Design the housing that holds a motor's speed controller on top of a drone's arm and keeps spray off it. Datum: the arm's axis below the housing's middle, with x toward the motor and z up.

- Arm tube: 40 mm outside. Two half-clamps below take 3.5 mm tapping screws at x = ±46, y = ±27.
- Lead seal: 22.8 mm across before it is pressed into its 22 mm seat, 4 mm high, at x = -50. Leads rise through it from the tube.
- Board: 122 × 60 mm, underside at z = 37.5, screws at (±56, ±25).
- Lid: 132 × 70 mm with 7 mm corners, underside at z = 48 over a seal 1 mm thick when shut. Its M3 threaded lugs stand at x = ±32, z = 43.5, with faces 31.9 mm from the centreline. Their M3 × 8 screws have O-rings under the heads.
- Motor leads: a slot grommet for a 32 × 12 mm notch, groove 3.2 mm, in the +x end.

Another cover begins at x = 69. Rotor vibration reaches 45 Hz from imbalance, and 90 Hz from the rotor's two blades. Yearly need: 20,000.

One piece has to be both a sealed room and a saddle on the tube. At 20,000 a year I mould it in PA6-GF30, with the rim as parting line and everything drawn along z.

The rim lies at z = 47 and matches the lid's outline. The upper walls are 3 mm thick, which also suits the grommet's groove. The floor is 2.5 mm thick and lies 1 mm above the tube.

Below the floor, a skirt straddles the tube down to just above its axis. Two cross ribs at x = ±46 are cut to the tube's curve, so they bear on it directly over the half-clamps. The clamp screws enter bosses on these ribs.

The lead seal sits in a raised 27 mm collar, over a 20 mm port whose edge holds it up. Four posts carry the board at z = 37.5, clear of that collar.

The four lid screws enter from the sides. Their 3.4 mm holes are drilled after moulding, which saves slides in the tool. Four grip pads stand on the long sides.

The model, in build123d:

```python
"""Controller tray."""

import math
from collections import namedtuple
from functools import cache
from build123d import *

DRAFT = 1.0  # mouldings
SPLIT = 0.3  # half the gap of a clamp
PITCH = {3: 0.5, 4: 0.7, 5: 0.8, 6: 1.0, 8: 1.25}
CLEAR = {3: 3.4, 4: 4.5, 5: 5.5, 6: 6.6, 8: 8.4}
CORNERS = [(1, 1), (-1, 1), (-1, -1), (1, -1)]
OUTER_D = 40
ESC_L = 132
ESC_W = 70
ESC_RIM = 47
ESC_FLOOR = 21
ESC_WALL = 3
ESC_BOARD_Z = 37.5
ESC_BOARD_SCREW = (56, 25)
ESC_LUG_X = (-32, 32)
ESC_SCREW_Z = 43.5
ESC_CLIP_X = 51
CABLE_SLOT_X = -50
LEAD_SEAL = (22, 4)
SADDLE_X = 46
SADDLE_Y = 27
PHASE_NOTCH = (32, 12)
SIDE = Plane.YZ  # outlines in y and z, along x
Bore = namedtuple("Bore", "at along d depth kind", defaults=["clear"])


def tan(degrees):
    return math.tan(math.radians(degrees))


def polar(r, degrees):
    return r * math.cos(math.radians(degrees)), r * math.sin(math.radians(degrees))


def four(x, y):
    return [(i * x, j * y) for i, j in CORNERS]


def rect(x0, x1, y0, y1, r=0):
    return [(x0, y0, r), (x1, y0, r), (x1, y1, r), (x0, y1, r)]


def centred(w, h, r=0, x=0, y=0):
    return rect(x - w / 2, x + w / 2, y - h / 2, y + h / 2, r)


def inset(corners, by):
    """The outline that lies so far inside the given one."""
    spots = [Vector(*c[:2]) for c in corners]
    sense = math.copysign(1, sum(a.cross(b).Z for a, b in zip(spots, spots[1:] + spots[:1])))
    moved = []
    for before, here, after, corner in zip(spots[-1:] + spots, spots, spots[1:] + spots[:1], corners):
        a, b = (here - before).normalized(), (after - here).normalized()
        spot = here + Vector(-a.Y - b.Y, a.X + b.X) * (sense * by / (1 + a.dot(b)))
        r = corner[2] if len(corner) > 2 else 0
        moved.append((spot.X, spot.Y, r and max(r - by * math.copysign(1, sense * a.cross(b).Z), 0.3)))
    return moved


def outline(corners, plane=Plane.XY):
    """A sketch through corners (x, y) or (x, y, radius)."""
    spots = [Vector(*c[:2]) for c in corners]
    bends = []
    for before, here, after, corner in zip(spots[-1:] + spots, spots, spots[1:] + spots[:1], corners):
        a, b = (before - here).normalized(), (after - here).normalized()
        r, half = corner[2] if len(corner) > 2 else 0, math.radians(a.get_angle(b)) / 2
        leg = r / math.tan(half)
        bends.append([here + a * leg, here + (a + b).normalized() * (r / math.sin(half) - r), here + b * leg] if r else [here])
    edges = []
    for bend, following in zip(bends, bends[1:] + bends[:1]):
        if len(bend) > 1:
            edges.append(Edge.make_three_point_arc(*bend))
        if (bend[-1] - following[0]).length > 1e-6:
            edges.append(Edge.make_line(bend[-1], following[0]))
    return plane * Face(Wire(edges))


def drafted(corners, z0, z1, draft=DRAFT, plane=Plane.XY, mode=Mode.ADD, lean=0):
    """Extrudes an outline from z0 to z1, narrowing by the draft; with lean, the pull slants toward -y."""
    far = [(x, y - (z1 - z0) * tan(lean), r) for x, y, r in inset(corners, abs(z1 - z0) * tan(draft))]
    return loft([outline(corners, plane.offset(z0)), outline(far, plane.offset(z1))], ruled=True, mode=mode)


def pegs(spots, d, z0, z1, draft=0, plane=Plane.XY, mode=Mode.ADD):
    """Round bosses or holes of diameter d at z0, narrowing toward z1."""
    high, axis = abs(z1 - z0), plane.z_dir * math.copysign(1, z1 - z0)
    feet = [Plane(plane.from_local_coords((x, y, z0)), plane.x_dir, axis) for x, y in spots]
    solids = [Solid.make_cone(d / 2, d / 2 - high * tan(draft), high, foot) if draft else Solid.make_cylinder(d / 2, high, foot) for foot in feet]
    return Part(solids) if mode == Mode.PRIVATE else add(solids, mode=mode)


def peg(d, z0, z1, draft=0, plane=Plane.XY, mode=Mode.ADD):
    return pegs([(0, 0)], d, z0, z1, draft, plane, mode)


def spun(profile, mode=Mode.ADD):
    """Revolves an outline of (radius, z) about z."""
    return revolve(outline(profile, Plane.XZ), Axis.Z, mode=mode)


def pilot_depth(bore):
    return bore.depth + 3 * PITCH[bore.d]


def drill(bores):
    """Cuts a table of holes; threads stand at their major diameter."""
    cuts = []
    for bore in bores:
        profile = [(0, 0), (bore.d / 2, 0), (bore.d / 2, bore.depth), (0, bore.depth)]
        if bore.kind == "blind":
            core, deep = (bore.d - PITCH[bore.d]) / 2, pilot_depth(bore)
            profile[3:] = [(core, bore.depth), (core, deep), (0, deep + core * tan(31))]
        cuts.append(Plane(bore.at, z_dir=bore.along) * spun(profile, Mode.PRIVATE))
    add(cuts, mode=Mode.SUBTRACT)


ESC_PLAN = centred(ESC_L, ESC_W, 7)
ESC_SIDE = ESC_W / 2 - (ESC_RIM - ESC_SCREW_Z) * tan(DRAFT)
ESC_SCREWS = [((x, side * ESC_SIDE, ESC_SCREW_Z), (0, *polar(1, 90 + side * (90 - DRAFT)))) for x in ESC_LUG_X for side in (1, -1)]
TRAY_HOLES = [Bore(at, along, CLEAR[3], ESC_WALL + 0.5) for at, along in ESC_SCREWS]
SEAL_Z = ESC_FLOOR + 1.2


@cache
def tray_moulding():
    """The board's sealed room above the floor, and a skirt below it that straddles the tube."""
    deck, port, (seal, high) = ESC_FLOOR + ESC_WALL - 0.5, [(CABLE_SLOT_X, 0)], LEAD_SEAL
    with BuildPart() as part:
        drafted(ESC_PLAN, ESC_RIM, SPLIT)
        for x, y in four(ESC_CLIP_X, ESC_W / 2):  # grip pads
            drafted(centred(16, 3.6, 0.8, x, y), ESC_RIM, ESC_RIM - 20)
        drafted(inset(ESC_PLAN, ESC_WALL), ESC_RIM, deck, mode=Mode.SUBTRACT)
        drafted(inset(ESC_PLAN, ESC_WALL - 0.2), SPLIT, ESC_FLOOR, mode=Mode.SUBTRACT)
        for side in (1, -1):
            drafted(centred(2.6, ESC_W - 4, 0, side * SADDLE_X), ESC_FLOOR + 1, SPLIT, 0.6)
        pegs(four(SADDLE_X, SADDLE_Y), 7.6, ESC_FLOOR + 1, SPLIT, 0.6)
        pegs(four(*ESC_BOARD_SCREW), 7, deck - 1, ESC_BOARD_Z, 0.6)
        pegs(port, seal + 5, deck - 1, SEAL_Z + high, DRAFT)
        peg(OUTER_D, -ESC_L, ESC_L, plane=SIDE, mode=Mode.SUBTRACT)
        pegs(four(SADDLE_X, SADDLE_Y), 2.8, SPLIT, ESC_FLOOR, 0.5, mode=Mode.SUBTRACT)
        pegs(four(*ESC_BOARD_SCREW), 2.4, ESC_BOARD_Z, deck + 1, 0.5, mode=Mode.SUBTRACT)
        pegs(port, seal, SEAL_Z + high, SEAL_Z, DRAFT, mode=Mode.SUBTRACT)
        pegs(port, seal - 2, 10, SEAL_Z, DRAFT, mode=Mode.SUBTRACT)
        drafted(centred(12, PHASE_NOTCH[0], 0, ESC_L / 2), ESC_RIM, ESC_RIM - PHASE_NOTCH[1], 3, mode=Mode.SUBTRACT)
    return part.part


with BuildPart() as part:
    add(tray_moulding())
    drill(TRAY_HOLES)

result = part.part
```
